One end of a hot process tube must rest on the cabinet's frame yet be free to move 13 mm along its axis as it heats. The tube is wrapped there in an insulating collar with a steel band, 162.6 mm outside. Its axis runs 143 mm above two frame tubes, 38 mm wide, whose middles lie 135 mm either side and have holes for M6 screws from below. A separate cap closes over the top, with M6 screws 98 mm either side of the axis. Design the support under the band. It carries about 110 N, plus some 45 N of friction along the tube. Make 25 a year.

This is a bridge with half a bore in it. I cut it from 10 mm stainless 304 plate by laser, so bore, arch and feet come out in one operation, and no paint can rub off where the band slides.

The bore is 164.6 mm, which gives 2 mm of play. Its centre is set 1 mm high, so that the band, lying on the bottom, keeps the tube on its true axis. The top edge stops 1 mm below the axis, where the cap seats.

The screws go into the plate's edge: M6, 16 mm deep, with 2 mm of metal on either side. Under the bore 20.7 mm remains above the arch, where 110 N over the 270 mm span gives about 10 MPa. Friction acts 62 mm above the feet: 45 × 62 = 2,800 N mm on two sections of 44 × 10 mm gives about 2 MPa.

The model, in FreeCAD:

```python
"""Vaporizer saddle. It carries the vaporizer through the lagging.

The origin is on the tube's true axis: x runs across, y up (here BACK) and z along the tube.
LINE_Z and BEARER_Z are heights in the cabinet, of that axis and of the frame tubes' tops.
"""

import FreeCAD as App
import Part
from FreeCAD import Vector

LINE_Z, BEARER_Z, BEARER_Y = 883, 740, 135
VAPORIZER_D = 101.6
SADDLE_T = 10
CAP_SCREW_Y = (98, 62)
THREAD_L = 16
BAND_T = 4
BAND_R = VAPORIZER_D / 2 + BAND_T
JACKET_T = 26
JACKET_R = BAND_R + JACKET_T
WEAR_BAND_T = 0.5
GUIDE_PLAY = 2
GUIDE_BORE = 2 * (JACKET_R + WEAR_BAND_T) + GUIDE_PLAY
PITCH = {3: 0.5, 4: 0.7, 5: 0.8, 6: 1, 8: 1.25, 10: 1.5, 12: 1.75}
TAP_DRILL = {3: 2.5, 4: 3.3, 5: 4.2, 6: 5, 8: 6.8, 12: 10.2}
BACK = Vector(0, 1, 0)
FRONT = Vector(0, -1, 0)


def tap(d, start, way, depth):
    """A blind thread; the core hole goes two pitches further and ends in the drill's point."""
    core = TAP_DRILL[d] / 2
    end = depth + 2 * PITCH[d]
    thread = Part.makeCylinder(d / 2, depth, start, way)
    drill = Part.makeCylinder(core, end, start, way)
    point = Part.makeCone(core, 0, 0.6 * core, start + way * end, way)
    return thread.fuse([drill, point])


def prism(points, start, end):
    """A prism through points (x, y), or (x, y, radius) where the corner is rounded."""
    corners = [Vector(p[0], p[1], start) for p in points]
    face = Part.Face(Part.makePolygon(corners + corners[:1]))
    solid = face.extrude(Vector(0, 0, end - start))
    for radius in sorted({p[2] for p in points if len(p) > 2}):
        middles = [Vector(p[0], p[1], (start + end) / 2) for p in points if p[2:] == (radius,)]
        edges = [e for e in solid.Edges if any((e.CenterOfMass - m).Length < 0.01 for m in middles)]
        solid = solid.makeFillet(radius, edges)
    return solid


def symmetric(half):
    """A half outline and its mirror image across x = 0."""
    return [*half, *[(-p[0], *p[1:]) for p in reversed(half)]]


screw = CAP_SCREW_Y[0]
arch = 102
rise = GUIDE_PLAY / 2

drop, half = LINE_Z - BEARER_Z, SADDLE_T / 2
plate = prism(symmetric([
    (30, -arch, 10),
    (BEARER_Y - 30, -drop),
    (BEARER_Y + 14, -drop),
    (BEARER_Y + 14, 24 - drop, 6),
    (screw + 10, -40, 10),
    (screw + 10, -1),
]), -half, half)
plate = plate.cut(Part.makeCylinder(GUIDE_BORE / 2, SADDLE_T, Vector(0, rise, -half)))
for x in (-BEARER_Y, BEARER_Y):
    plate = plate.cut(tap(6, Vector(x, -drop, 0), BACK, THREAD_L))
for x in (-screw, screw):
    plate = plate.cut(tap(6, Vector(x, -1, 0), FRONT, THREAD_L))

result = plate
Part.show(result)
```
